We need the link that carries the elbow drive's motion up a heavy robot arm, from a crank to an equal lever. Its two pivots are parallel and 1170 mm apart. At each, a fork 68 mm wide takes the link, with room for a radius of 90 mm round the pin. The pins enter from both sides and carry two taper roller bearings per pivot, 60 x 95 x 23, their cups' backs 2 mm either side of the link's middle plane. Outside each bearing sits a lip seal, 95 mm across and 5 wide. The link swings through about 130° against each fork. At one end of that swing its pivot line passes 227 mm from the crank's own axis, and the crank's hub beside it is up to 185 mm in radius. It holds 49 kN with the loaded arm stretched out, and up to 150 kN, pull or push, in an emergency stop. Customers also want M8 threads along it for hose clips. It works in a dusty hall. 200 a year.

At 150 kN the shank decides little and the eyes decide a lot. I cast the link in ductile iron by sand casting, which gives thick eyes and a slimmer shank in one piece. The eyes are 150 mm round and 62 wide over their faces, 3 mm clear of the fork on each side. Each bearing seat is ground to 94.97 mm, so the cup is pressed in, and a 4 mm rib between the two seats takes the cups' thrust.

The shank is 80 x 52 mm at its waist and bows 16 mm to one side, away from the crank's hub. Straight, it would all but touch that hub; fitted with the bow toward it, it would strike. The eyes are alike and don't prevent that, so the fitter must turn the more deeply hollowed side, 51 mm against 19, to the hub. Through a clip hole about 3700 mm² remain: 40 MPa direct, plus 150 kN x 16 mm over 55 500 mm³, 43 MPa. That is about a third of the iron's yield.

Seven small bosses carry the M8 threads. They are drilled right through, so the same holes clamp the casting while both sides are milled.

The part in build123d (millimetres):

```python
"""Rod."""

import math
from functools import cache
from typing import NamedTuple
from build123d import *

ARM_LENGTH = 1170  # the rod from eye to eye
STOCK = 3  # machining stock on castings
PITCH = {3: 0.5, 4: 0.7, 5: 0.8, 6: 1, 8: 1.25, 10: 1.5, 12: 1.75, 16: 2, 24: 3}  # metric coarse
TAP_DRILL = {3: 2.5, 4: 3.3, 5: 4.2, 6: 5, 8: 6.8, 10: 8.5, 12: 10.2, 16: 14, 24: 21}
PRESS = 0.03
DRILL_POINT = 0.3  # length of a drill's point, in diameters
EDGE_BREAK, RIM_BEVEL = 0.5, 1  # on a cut edge that stays open; and what facing leaves of the bevel that is cast round a boss


class Seat(NamedTuple):
    """A round seat that opens along the z of its floor. The floor runs in to the diameter inner. Without a depth it is a faced boss."""
    name: str
    floor: Plane
    d: float
    depth: float = 0
    inner: float = 0
    lead: float = 0  # lead-in chamfer
    fit: bool = False  # ground to a close tolerance, for a fit


class Pad(NamedTuple):
    """A faced rectangle; with a depth, a recess with the corner radius r, whose floor is a ledge."""
    name: str
    floor: Plane
    w: float
    h: float
    depth: float = 0
    r: float = 0
    ledge: float = 0


class Slot(NamedTuple):
    """A blind slot with round ends, along the x of its floor."""
    name: str
    floor: Plane
    length: float
    width: float
    depth: float


class Holes(NamedTuple):
    """Holes into a face. A counterbore of the diameter sink has its floor on that face and is sunk high."""
    name: str
    face: Plane
    points: list
    d: float
    depth: float
    thread: float = 0
    thread_depth: float = 0
    sink: float = 0
    sunk: float = 0
    reamed: bool = False
    pitch: float = 0  # of a fine thread
    broken: float = 0  # depth of the countersink on a mouth that stays open


def tapped(name, face, points, size, depth, drilled=0, sink=0, sunk=0):
    return Holes(name, face, points, TAP_DRILL[size], drilled or depth + math.ceil(2.5 * PITCH[size]), size, depth, sink, sunk)


def broken(holes, size=EDGE_BREAK):
    return holes._replace(broken=size)


def far_mouths(holes, face):
    """Breaks the edges where through holes come out, in a face that looks the other way."""
    return broken(Holes(f"far ends of the {holes.name}", face, flipped(holes.points), holes.d, 2 * EDGE_BREAK))


def grid(u, v):
    return [(u, v), (-u, v), (-u, -v), (u, -v)]


def near(y, x=0, z=0):
    """A face that looks toward -y; its places are (x, z)."""
    return Plane((x, y, z), (1, 0, 0), (0, -1, 0))


def far(y, x=0, z=0):
    """A face that looks toward +y; its places are (x, -z)."""
    return Plane((x, y, z), (1, 0, 0), (0, 1, 0))


def flipped(points):
    return [(u, -v) for u, v in points]


def turned(*profile, at=Plane.XY):
    """A body of revolution about the z of at, from corners (r, z) or (r, z, fillet)."""
    with BuildPart() as body:
        with BuildSketch(Plane.XZ):
            add(outline(*profile))
        revolve(axis=Axis.Z)
    return body.part.moved(at.location)


def drum(at, d, length, edge=0):
    """A cylinder that stands on a plane, with its free edge rounded."""
    return turned((0, 0), (d / 2, 0), (d / 2, length, edge), (0, length), at=at)


class Round(NamedTuple):
    """A circle that an anticlockwise outline wraps."""
    u: float
    v: float
    r: float


class Cham(NamedTuple):
    """A chamfered corner."""
    u: float
    v: float
    size: float = 0.5


def outline(*stations):
    """A sketch through corners (u, v), (u, v, fillet) or Cham, and round Round circles."""
    radii = [s.r if isinstance(s, Round) else 0 for s in stations]
    runs = []
    for k, station in enumerate(stations):
        after = (k + 1) % len(stations)
        a, b = Vector(station[:2]), Vector(stations[after][:2])
        heading = math.atan2((b - a).Y, (b - a).X) + math.asin((radii[k] - radii[after]) / (b - a).length)
        out = Vector(math.sin(heading), -math.cos(heading))
        runs.append((a + out * radii[k], b + out * radii[after]))
    with BuildSketch() as sketch:
        with BuildLine():
            for k, (start, end) in enumerate(runs):
                Line(start, end)
                if radii[k]:
                    TangentArc(runs[k - 1][1], start, tangent=runs[k - 1][1] - runs[k - 1][0])
        make_face()
        corners = [s for s in stations if not isinstance(s, Round) and len(s) > 2 and s[2]]
        for corner in sorted(corners, key=lambda s: s[2]):
            finish = chamfer if isinstance(corner, Cham) else fillet
            finish(sketch.vertices().sort_by_distance(Vector(corner[:2]))[0], corner[2])
    return sketch.sketch


def rectangle(w, h, r=0, u=0, v=0):
    return outline(*[(u + du, v + dv, r) for du, dv in grid(w / 2, h / 2)])


def disc(d, u=0, v=0):
    with BuildSketch() as sketch:
        with Locations((u, v)):
            Circle(d / 2)
    return sketch.sketch


def prism(sketch, at, length, edge=0, foot=0):
    """A sketch raised from a plane; edge rounds its top edges, foot its bottom ones."""
    with BuildPart() as body:
        extrude(sketch, amount=length, dir=(0, 0, 1))
        if edge:
            fillet(body.edges().group_by(Axis.Z)[-1], edge)
        if foot:
            fillet(body.edges().group_by(Axis.Z)[0], foot)
    return body.part.moved(at.location)


def slab(sketch, y0, y1, edge=0, foot=0):
    """A side view (x, z) raised from y0 to y1; edge rounds it at y0, foot at y1."""
    return prism(sketch, near(y1), y1 - y0, edge, foot)


def faced_boss(sketch, face, length, foot=0):
    """A boss as it is cast, from a length behind its finished face. A bevel runs through its stock; foot rounds its back edges."""
    with BuildPart() as body:
        add(prism(sketch, Plane.XY, length + STOCK, 0, foot))
        chamfer(body.edges().group_by(Axis.Z)[-1], STOCK + RIM_BEVEL)
    return body.part.moved(face.offset(-length).location)


def cutters(feature):
    """What a machined feature takes away."""
    f = feature
    if isinstance(f, Seat):
        r, top = f.d / 2, f.depth or STOCK + 1
        mouth = [(r, top - f.lead), (r + f.lead, top)] if f.lead else [(r, top)]
        return [turned((0, 0), (r, 0), *mouth, (0, top), at=f.floor)]
    if isinstance(f, Pad):
        return [prism(rectangle(f.w, f.h, f.r), f.floor, f.depth or STOCK + 1)]
    if isinstance(f, Slot):
        with BuildSketch() as slot:
            SlotOverall(f.length, f.width)
        return [prism(slot.sketch, f.floor, f.depth + 1)]
    r = f.d / 2
    profile = [(0, -f.depth - DRILL_POINT * f.d), (r, -f.depth)]
    if f.thread:
        profile += [(r, -f.thread_depth)] * (f.thread_depth < f.depth) + [(f.thread / 2, -f.thread_depth)]
        r = f.thread / 2
    mouth = [(r, -f.broken), (r + f.broken, 0)] if f.broken else [(r, 0)]
    profile += [*mouth, (f.sink / 2, 0), (f.sink / 2, f.sunk), (0, f.sunk)] if f.sink else [*mouth, (0, 0)]
    hole = turned(*profile)
    return [hole.moved(f.face.location * Pos(u, v)) for u, v in f.points]


def machined(blank, *features):
    """A blank with its seats, faces and holes."""
    with BuildPart() as piece:
        add(blank)
        for holes in (False, True):
            if tools := [tool for feature in features if isinstance(feature, Holes) == holes for tool in cutters(feature)]:
                add(tools, mode=Mode.SUBTRACT)
    return piece.part


class Pivot(NamedTuple):
    """A flanged pin with a taper roller bearing and a seal. Its cap is z = 0, its journal points to -z."""
    lip: float
    cap: float
    sunk: float  # depth of the flange's seat
    circle: float
    screws: int
    screw: int
    shank: float
    shoulder: float
    bearing: tuple  # bore, outside, width
    seal: float  # depth of the seal's seat, a little more than its width


ROD_PIVOT = Pivot(164, 148, 14, 146, 10, 8, 75, 45, (60, 95, 23), 6)  # 32012
FORK_HALF = 70
EYE_HALF = 31


def bearing_seats(pivot, cap, boss):
    """Where that pin's bearing and seal sit in an eye."""
    _, outside, width = pivot.bearing
    mouth = cap.offset(pivot.seal - pivot.shoulder)
    return [
        Seat("eye face", mouth, boss + 6, 0, outside - 2 * STOCK),
        Seat("bearing seat", mouth.offset(-pivot.seal - width), outside - PRESS, pivot.seal + width, outside - 14, 1, True),
    ]


ROD_EYE, ROD_HALF, ROD_WAIST, ROD_BOW = 150, 26, 80, 16
ROD_BOSSES, ROD_BOSS = [(ROD_BOW, z) for z in (405, 460, 600, 740, 795, 935, 995)], (26, 5)  # seats for a user's cable clips
ROD_CAPS = [face(way * FORK_HALF, 0, z) for z in (0, ARM_LENGTH) for face, way in ((near, -1), (far, 1))]
ROD_CLAMP = broken(tapped("clip screws", near(-ROD_HALF - ROD_BOSS[1]), ROD_BOSSES, 8, 16, 2 * ROD_HALF + ROD_BOSS[1] + 2))
ROD_CUTS = [ROD_CLAMP, far_mouths(ROD_CLAMP, far(ROD_HALF)), *[seat for cap in ROD_CAPS for seat in bearing_seats(ROD_PIVOT, cap, ROD_EYE - 16)]]


@cache
def rod_casting():
    waist = [(ROD_BOW + way * ROD_WAIST / 2, ARM_LENGTH / 2 + way * k * 190, 2000) for way in (1, -1) for k in (-1, 1)]
    with BuildPart() as rod:
        add(slab(outline(Round(0, 0, ROD_EYE / 2), *waist[:2], Round(0, ARM_LENGTH, ROD_EYE / 2), *waist[2:]), -ROD_HALF, ROD_HALF, 7, 7))
        add([faced_boss(disc(ROD_EYE - 16), cap.offset(EYE_HALF - FORK_HALF), EYE_HALF) for cap in ROD_CAPS])
        add([drum(near(0, x, z), ROD_BOSS[0], ROD_HALF + ROD_BOSS[1], 2) for x, z in ROD_BOSSES])
        add([drum(near(50, 0, z), ROD_PIVOT.bearing[1] - 14, 100) for z in (0, ARM_LENGTH)], mode=Mode.SUBTRACT)
    return rod.part


result = machined(rod_casting(), *ROD_CUTS)
```
